This axle carries and drives one wheel of an indoor delivery robot; 30 are needed a year. Measured outward from the robot's middle plane, it takes a 12 × 28 × 8 mm bearing from 16 to 24 mm and a 17 × 35 × 10 bearing from 85 to 95, both pressed on by their inner rings. A 17 mm bore gear sits from 99.5 to 115.5 on a 5 × 5 × 14 key. A 12 mm bore wheel hub sits from 182 to 232 on a 4 × 4 × 20 key and needs a stop at its inner end; an M10 cap nut over a 2.5 mm washer holds it.

The wheel pushes up with 500 N at 210 mm, and the gear brings 8.5 N m at peak. Between the bearings the housing bore is 29.5 mm. The axle must draw out outward with both bearings on it, and it runs dry indoors.

The 500 N hangs 120 mm outside the large bearing, so bending decides. The small bearing answers with 500 × 120/70 = 857 N.

I turn the axle from tempered 42CrMo4 bar, mill the two keyways and grind the bearing seats between centres. Each bearing is pressed on from its own end against its own shoulder: a 14 mm step for the small one and a 21 mm collar for the large. A round undercut at the collar lets the grinding wheel run out. There the diameter is 15.8 mm, and 857 N × 66 mm gives 146 MPa, well within this steel.

Outside its seat the 17 mm body is 0.03 mm under size, so the large bearing slides along until the last stretch. The step from 17 to 12 mm at 182 mm stops the hub. The M10 end runs to 250 mm, so it reaches 15.5 mm into the nut.

The part in build123d (millimetres):

```python
"""Axle."""

import math
from build123d import *

WHEEL_W = 44
TRACK = 420
WHEEL_IN, WHEEL_OUT = (TRACK - WHEEL_W) / 2, (TRACK + WHEEL_W) / 2
AXLE_D = 17
HUB_T = 6
HUB_BORE = 12
SLIP = 0.03
PRESS = 0.01
EDGE = 0.5
RAIL_X, RAIL_T = 92, 3  # inner face and thickness of the chassis's side sheet; the large bearing ends flush with its outer face
RAIL_OUT = RAIL_X + RAIL_T
BEARING_W = 10
PILOT_BORE = 12
PILOT_W = 8
BEARING_SPAN = 70
SHOULDER_X = RAIL_OUT - BEARING_W
PILOT_X = SHOULDER_X + (BEARING_W - PILOT_W) / 2 - BEARING_SPAN
ABUT_D, TAPER_L, COLLAR_D, COLLAR_W, UNDERCUT_R, UNDERCUT_D, CENTRE_DEPTH = 14, 25, 21, 3, 1, 15.8, 2.5
AXLE_START, AXLE_END, THREAD_D, RELIEF_D, RELIEF_W = PILOT_X - 1, 250, 10, 7.6, 3.15
HUB_X, THREAD_X = WHEEL_IN - HUB_T, WHEEL_OUT - 1
SPACER_L = 4.5
GEAR_X = RAIL_OUT + SPACER_L
GEAR_KEY = (5, 14, 3, 2.3)
HUB_KEY = (4, 20, 2.5, 1.8)
GEAR_KEY_X, HUB_KEY_X = GEAR_X + 8, HUB_X + 15


def between(x0, x1, y0, y1):
    """Corners of a rectangle, anticlockwise."""
    (x0, x1), (y0, y1) = sorted((x0, x1)), sorted((y0, y1))
    return [(x0, y0), (x1, y0), (x1, y1), (x0, y1)]


def half_section(points):
    """The sketch that a turned piece is revolved from: (radius, z)."""
    with BuildSketch(Plane.XZ) as half:
        with BuildLine():
            Polyline(*points, close=True)
        make_face()
    return half.sketch


pilot, journal, body, seat = (PILOT_BORE + PRESS) / 2, (AXLE_D + PRESS) / 2, (AXLE_D - SLIP) / 2, (HUB_BORE - SLIP) / 2
abut, collar, groove = PILOT_X + PILOT_W, SHOULDER_X - COLLAR_W, SHOULDER_X + UNDERCUT_R
with BuildPart() as axle:  # each bearing is pressed on from its own end, by its inner ring, against its own shoulder
    revolve(half_section([
        (0, AXLE_START), (pilot - EDGE, AXLE_START), (pilot, AXLE_START + EDGE), (pilot, abut), (ABUT_D / 2, abut), (ABUT_D / 2, collar - TAPER_L), (AXLE_D / 2, collar), (COLLAR_D / 2, collar), (COLLAR_D / 2, groove),
        (journal, groove), (journal, RAIL_OUT), (body, RAIL_OUT + 1), (body, HUB_X - EDGE), (body - EDGE, HUB_X), (seat, HUB_X), (seat, THREAD_X - EDGE),
        (seat - EDGE, THREAD_X), (THREAD_D / 2, THREAD_X), (THREAD_D / 2, AXLE_END - 1), (THREAD_D / 2 - 1, AXLE_END), (0, AXLE_END)]), Axis.Z)
    with BuildSketch(Plane.XZ):  # round undercut at the collar
        with Locations((UNDERCUT_D / 2, groove)):
            SlotOverall(COLLAR_D, 2 * UNDERCUT_R, align=(Align.MIN, Align.CENTER))
    revolve(axis=Axis.Z, mode=Mode.SUBTRACT)
    revolve(half_section(between(RELIEF_D / 2, COLLAR_D, THREAD_X, THREAD_X + RELIEF_W)), Axis.Z, mode=Mode.SUBTRACT)
    for z, s in ((AXLE_START, 1), (AXLE_END, -1)):  # centre holes
        revolve(half_section([(0, z), (CENTRE_DEPTH * math.tan(math.radians(30)), z), (0, z + s * CENTRE_DEPTH)]), Axis.Z, mode=Mode.SUBTRACT)
    for (width, length, depth, _), d, z in ((GEAR_KEY, AXLE_D, GEAR_KEY_X), (HUB_KEY, HUB_BORE, HUB_KEY_X)):
        with BuildSketch(Plane.YZ.offset(d / 2 - depth)):
            with Locations((0, z)):
                SlotOverall(length, width, rotation=90)
        extrude(amount=d, mode=Mode.SUBTRACT)

result = axle.part
```
